To set a robot's waist to zero, a fitter brings two markers into line, one on the fixed plate and one hanging from the turret above. One design should serve both places.

- Plate's top face at height 0, with an M8 thread through its 19 mm.
- Turret's underside at height 88, with an M8 thread 24 deep.
- Both threads lie 141 from the waist axis.
- The tips should come within 3 of each other without touching.
- A stop sleeve sweeps past the lower marker; its inner side runs at a radius of 150.
- The reducer's case fills everything inside a radius of 125.
- Round the case, the turret has a rim that hangs down to height 76. Its outer radius is 131, with a fillet of 3 at its root.
- It is fitted with a spanner and must stand square.
- 400 a year.

Two equal pins share the 88 between the faces. At 43 each they leave a gap of 2, close enough to compare the tips by eye.

The sleeve at 150 allows a radius under 9. A shank of 14 clears it by 2 and clears the reducer's case by 9. It clears the turret's rim by 3. Its shoulder is wider than the M8 thread and sets the pin square on a flat face. The turret doesn't surely offer one: the fillet at the rim's root takes up all of the 3, and a cast rim can stand 1 further out. The shoulder would then ride on the fillet, and the upper pin would lean. So the turret must be spot-faced round its thread, 16 wide and 0.5 deep. That stays 2 off the rim and makes the gap between the tips 2.5, still within 3. An undercut of 6 by 2 behind the shoulder lets the thread screw right home.

The thread is 11 long, which suits both the 19 plate and the 24 hole. A chamfer of 3 narrows the tip to 8, which makes the line easier to judge. Two flats, 10 across, on the last 10 mm take a spanner. It is turned from C45 bar, and the flats are milled.

The model, in build123d:

```python
"""Zero pin, drawn as it hangs from the turret: 0 is its shoulder, at height 88 over the plate, and its thread points up. The lower pin is the same, turned over, with its shoulder at height 0."""

import math
from build123d import *

RELIEFS = {8: (6, 2), 16: (13, 3)}  # root and width of the undercut that lets a turned thread screw home to its shoulder
ZERO_PIN_L = 43
CUT = Mode.SUBTRACT


def outline(points):
    """A face through corners (x, y), or (x, y, radius) where they are rounded."""
    face = Face(Wire.make_polygon([p[:2] for p in points]))
    for p in points:
        if len(p) > 2:
            face = face.fillet_2d(p[2], [face.vertices().sort_by_distance((p[0], p[1], 0))[0]])
    return face


def panel(width, height, radius=0, centre=(0, 0)):
    corners = [(centre[0] + i * width / 2, centre[1] + j * height / 2) for i, j in ((-1, -1), (1, -1), (1, 1), (-1, 1))]
    return outline([(*p, radius) if radius else p for p in corners])


def prism(face, start, end, plane=Plane.XY, taper=0, mode=Mode.ADD):
    """Extrudes a face from one height over the plane to another, narrowing by taper."""
    way = plane.z_dir * math.copysign(1, end - start)
    face = plane.offset(start) * face
    return extrude(face if face.normal_at().dot(way) > 0 else -face, abs(end - start), dir=way, taper=taper, mode=mode)


def chamfered(profile):
    """The corners (diameter, z) of a turned profile; a third number is a chamfer at that corner."""
    corners = []
    for k, (d, z, *size) in enumerate(profile):
        here = Vector(d / 2, z)
        for other in (profile[k - 1], profile[(k + 1) % len(profile)]) if size else ():
            point = here + (Vector(other[0] / 2, other[1]) - here).normalized() * size[0]
            corners.append((2 * point.X, point.Y))
        corners += [] if size else [(d, z)]
    return corners


def turned(profile, place=Location(), mode=Mode.ADD):
    section = Face(Wire.make_polygon([(d / 2, 0, z) for d, z in chamfered(profile)]))
    return add(place * revolve(section, Axis.Z, mode=Mode.PRIVATE), mode=mode)


def relief(size, shoulder, way=1):
    root, width = RELIEFS[size]
    turned(tube(root, size, *sorted((shoulder, shoulder + way * width))), mode=CUT)


def tube(inside, outside, low, high):
    return [(inside, low), (outside, low), (outside, high), (inside, high)]


ZERO_FLATS = 10
ZERO_PIN_PROFILE = [(0, -ZERO_PIN_L), (14, -ZERO_PIN_L, 3), (14, 0), (8, 0), (8, 11, 0.8), (0, 11)]  # M8; one hangs from the turret over one that stands on the plate


def spanner_flats(across, low, high):
    for i in (1, -1):
        prism(panel(20, 60, centre=(i * (across / 2 + 10), 0)), low, high, mode=CUT)


with BuildPart() as pin:
    turned(ZERO_PIN_PROFILE)
    relief(8, 0)
    spanner_flats(ZERO_FLATS, -ZERO_PIN_L, 10 - ZERO_PIN_L)

result = pin.part
```
